Background: a shoulder strap on a rescue float ends in a length of webbing that must be anchored on top of an air tube without piercing it.

Requirements:
- Tube: 120 mm outside diameter, straight here, coated cloth at 0.25 bar.
- Webbing: 25 mm wide, with a foot 45 mm long for sewing. The foot runs aft from the line where the webbing lifts off, skewed 13 degrees to the tube.
- Pull: up to 1,500 N, mostly upward, from any direction a swimmer may tug.
- The join to the tube should see no more than about 0.1 MPa.
- It must lie flat enough for a person to slide over it, and bend as the tube is let down and rolled.
- Salt water, sun and sand.
- Quantity: 300 a year.

Stitches through the tube would leak, so the webbing is sewn to a separate patch, and only the patch is glued down. At 0.1 MPa, 1,500 N needs 15,000 mm². The patch is 160 mm along the tube and 120 mm round it, 19,200 mm², which brings the average to 0.08 MPa.

The size also keeps the webbing's lifting line far from every edge, where a pull would peel the glue instead of shearing it. The longer side lies along the tube because the webbing's foot does.

The material is coated fabric, 1 mm thick, like the tube's wall. It takes the same glue, bends with the tube and makes only a low step under a sliding body. It is cut flat and laid to the curve, which needs no forming because a cylinder unrolls. The corners are rounded to 5 mm, since a sharp one is the first to lift.

CAD program (CadQuery, mm):

```python
"""Anchor pad."""

import math
import cadquery as cq

TUBE_R = 60
FABRIC = 1  # Hypalon: a polyester weave coated with CSM and CR, 1,300 g/m2, that tears at 60 N a mm
ANCHOR_PAD = (160, 120)
PAD_CORNER = 5


def pad(along, around, layer=0):
    """A patch that lies on top of the tube, whose axis is x, or on so many patches."""
    radius = TUBE_R + (layer + 0.5) * FABRIC
    sweep_angle = math.degrees(around / radius)
    return (
        cq.Workplane("XY")
        .moveTo(0, radius)
        .rect(along, FABRIC)
        .revolve(sweep_angle, (0, 0, 0), (1, 0, 0))
        .rotate((0, 0, 0), (1, 0, 0), 90 - sweep_angle / 2)
        .edges()
        .filter(lambda e: e.Length() < 2 * FABRIC)
        .fillet(PAD_CORNER)
    )


result = pad(*ANCHOR_PAD)
```
